- This upright bracket ties a tilting power pack to the end of a transporter's frame. Two share the pack; 20 a year.
- Datum: back face of the upright coupling plate that carries the pack's hinges and rams; heights above the yard, with the frame at the middle of its lifting stroke of 200. That plate runs from 300 to above 1,090.
- The frame's end face is 90 behind it, from 695 to 1,090. The frame's floor continues back at 695. A cap plate closes the top at 1,090.
- In the bracket's plane a ram pushes toward the frame with 76 kN at height 360, and a hinge pulls away with 76 kN at 1,020. The ram also presses down with 48 kN, 85 ahead of the datum; the hinge lifts with less.
- Turning wheels come within 356 of the datum below the frame. Stay above 250.
- Outdoors, painted.

Push below and pull above make a couple of 76 kN x 0.66 m = 50 kNm. A flat plate in the plane of both forces carries it without twisting, so I laser-cut the cheek from 20 mm S355 and weld it in.

Above the frame's floor it is a 90-wide strip that fills the gap to the end face. That joint is 395 high. The ram's downward force, 175 ahead of it, adds at most 8.4 kNm to the couple: 58.4 kNm / (20 x 395² / 6) gives 112 MPa at its ends.

Below the floor the plate reaches 250 back from the coupling plate. There the ram's push has an arm of 335, which makes 25.5 kNm, and its downward force has one of 210 to the middle of the section, which adds 10.1 kNm. 35.6 kNm / (20 x 250² / 6) is 171 MPa, and the direct pull of 48 kN / (20 x 250) adds 10: 181 MPa at the front edge, about half of the 345 MPa at which this plate yields. This counts on the frame's floor, against which the couple presses the rear corner up. Without it, the 90-wide strip above would have to carry the ram alone: 25.5 kNm from the push and 48 kN x 0.13 m = 6.2 kNm from the downward force, and 31.7 kNm / (20 x 90² / 6) is 1,170 MPa, far past yield. So the 160 of upper edge behind the end face must lie on the floor without a gap, and be welded to it.

Its rear edge stays 106 clear of the wheels. The lower edge steps from 385 at the back to 300 at the coupling plate, so the plate is deepest where the ram pushes.

The model, in build123d:

```python
"""Coupling cheek. Reaches under the frame, and takes the push of a tilt ram and the pull of a hinge.

Drawn lying flat: x counts forward from the middle of the deck, so the datum is at x = 3240; y is the height above the yard.
"""

from build123d import *

PITCH = 1050  # axle line to axle line
DECK_L = 6 * PITCH
DECK_TOP = 1120
DECK_T = 30
BELLY = 695  # underside of the frame, at mid stroke
UNDER_DECK = DECK_TOP - DECK_T
COUPLING_X = 3240
COUPLING_Z = 300
CHEEK_T = 20
CHEEK_X = 2990
CHEEK_Z = 385
CHEEK_KNEE = (3080, 3160)
CHEEK = [(CHEEK_X, BELLY), (CHEEK_X, CHEEK_Z), (CHEEK_KNEE[0], CHEEK_Z), (CHEEK_KNEE[1], COUPLING_Z), (COUPLING_X, COUPLING_Z)]

with BuildPart() as cheek:
    with BuildSketch():
        Polygon(*CHEEK, (COUPLING_X, UNDER_DECK), (DECK_L / 2, UNDER_DECK), (DECK_L / 2, BELLY), align=None)
    extrude(amount=CHEEK_T)

result = cheek.part
```
